A guide axis has a 28 mm slot along the top of its 1599 mm aluminium beam. Your strip closes it and stands still while the slide runs beneath and through it.

Zero height is the floor of the strip's recess, which is 37.6 wide and 0.5 deep. Magnetic tapes lie flush in that floor, 15.6 to 18.6 either side of centre. Inside the slide the strip must clear a bridge 7 high at the middle, stay under a ceiling at 10.5, and be down again 45 from the slide's centre. The slide's ramps will be shaped to your curve.

Beyond each beam end is a seat 8.9 long. Its two pads, 5.4 across and 0.2 high, stand 3 outside the beam at ±10 across, with M3 screws through them. One end is to be gripped, the other must take up heat growth from 0 to 50 °C.

Expect 2.7 million passes at 1.5 m/s. Yearly need: 3000.

The magnets need a ferromagnetic strip and the passes need a springy one, so I choose stainless 420, hardened and tempered to 1600 MPa. It is bought slit to 37 mm with rounded edges, then only cropped and holed. No tool touches the edges that flex.

At 0.1 mm thick it arches elastically: 35 mm radius at the toes, 75 mm at the crest, 20° of slope. That lifts it 8.9 mm, between bridge and ceiling, and it is flat again 43.7 mm from the centre. Bending stress is 210,000 × 0.1 / (2 × 35) = 300 MPa, about half an estimated endurance of 600 MPa. A 0.2 mm strip would use all of it.

The gripped end has 3.4 mm holes and lies on the pads. The other has 7.2 mm holes round the pads, so it floats 0.9 mm each way. Heat asks for 13 × 10⁻⁶ × 1600 × 30 = 0.6 mm, which leaves 0.3 mm for errors in length.

The part in build123d (millimetres):

```python
"""Cover strip. As it lies, about the slide's centre: flat from the coil, it springs over the ramps wherever they stand, and so finds its own length.
One end is clamped. The other floats under its clamp, by 0.4 at 0 C and 0.6 the other way at 50 C.
It bends with 300 MPa, against 1600 of strength and about 600 of endurance, and its crest runs 1.5 under the cover.
Heights count from the base of the beam here, so the floor of the recess is at z = 59.5."""

from math import copysign, cos, radians, sin
from build123d import *

STROKE = 1500
TRAVEL = STROKE + 1  # from buffer to buffer: the stroke and 1 for tolerances
END_ROOM = 49  # slide centre to profile end, at either stop
LENGTH = TRAVEL + 2 * END_ROOM
SLIDE_X = LENGTH - END_ROOM
HEIGHT = 60
STRIP_W = 37
STRIP_Z = HEIGHT - 0.5
STRIP_T = 0.1
STRIP_OVER = 7.8  # past each end of the profile
FLOAT = 0.9  # its far end slides so much each way
TOE_R, CREST_R, BEND_ANGLE, BEND_FLAT = 35, 75, 20, 6.5  # the arch that the strip takes by itself
TOE_X = (TOE_R + CREST_R) * sin(radians(BEND_ANGLE)) + BEND_FLAT * cos(radians(BEND_ANGLE))
STEP_H, STEP_R, STEP_ANGLE = 0.2, 40, 2.5  # its fixed end steps up onto the pads under its clamp
CLAMP_X = -3
CLAMP_SCREW_Y = 10
CLAMP_Z, CLAMP_PAD = STRIP_Z + STEP_H, 5.4  # a clamp stands on two round pads
CLAMP_HOLE = 3.4
BUFFER_Z = 42
SIDES = (1, -1)
STRIP_HOLES = [(x, s * CLAMP_SCREW_Y, z, d) for s in SIDES
               for x, z, d in ((CLAMP_X - SLIDE_X, CLAMP_Z, CLAMP_HOLE), (END_ROOM - CLAMP_X, STRIP_Z, CLAMP_PAD + 2 * FLOAT))]


def hump(right):
    """The strip's bends from one toe to right of the slide's centre: (radius of the underside, angle upward, straight that follows)."""
    return [(TOE_R, BEND_ANGLE, BEND_FLAT), (CREST_R, -2 * BEND_ANGLE, BEND_FLAT), (TOE_R, BEND_ANGLE, right - TOE_X)]


def whole_strip():
    """The start (x, z) of the strip, its first straight and its bends: down from the pads of the fixed end, along the recess and over the ramps."""
    angle = radians(STEP_ANGLE)
    slope = (STEP_H - 2 * STEP_R * (1 - cos(angle))) / sin(angle)
    recess = SLIDE_X - TOE_X - 2 * STEP_R * sin(angle) - slope * cos(angle)
    return (-SLIDE_X - STRIP_OVER, CLAMP_Z), STRIP_OVER, [(STEP_R, -STEP_ANGLE, slope), (STEP_R, STEP_ANGLE, recess), *hump(END_ROOM + STRIP_OVER)]


def under_strip(above, way=None):
    """The side view of all that lies under the line so far above the strip's underside; without a way, within the slide."""
    (x, z), straight, bends = way or ((-END_ROOM, STRIP_Z), END_ROOM - TOE_X, hump(END_ROOM))
    with BuildSketch() as sketch:
        with BuildLine():
            edge = Line((x, z + above), (x + straight, z + above))
            for radius, angle, straight in bends:
                edge = JernArc(edge @ 1, edge % 1, radius - copysign(1, angle) * above, angle)
                edge = Line(edge @ 1, edge @ 1 + (edge % 1) * straight)
            Polyline(edge @ 1, ((edge @ 1).X, BUFFER_Z), (x, BUFFER_Z), (x, z + above))
        make_face()
    return sketch.sketch


way = whole_strip()
upper, lower = under_strip(STRIP_T, way), under_strip(0, way)
with BuildPart() as strip:
    with BuildSketch(Plane.XZ):
        add(upper)
        add(lower, mode=Mode.SUBTRACT)
    extrude(amount=STRIP_W / 2, both=True)
    for x, y, z, d in STRIP_HOLES:
        with Locations((x, y, z + STRIP_T)):
            Hole(d / 2, 1)

result = strip.part
```
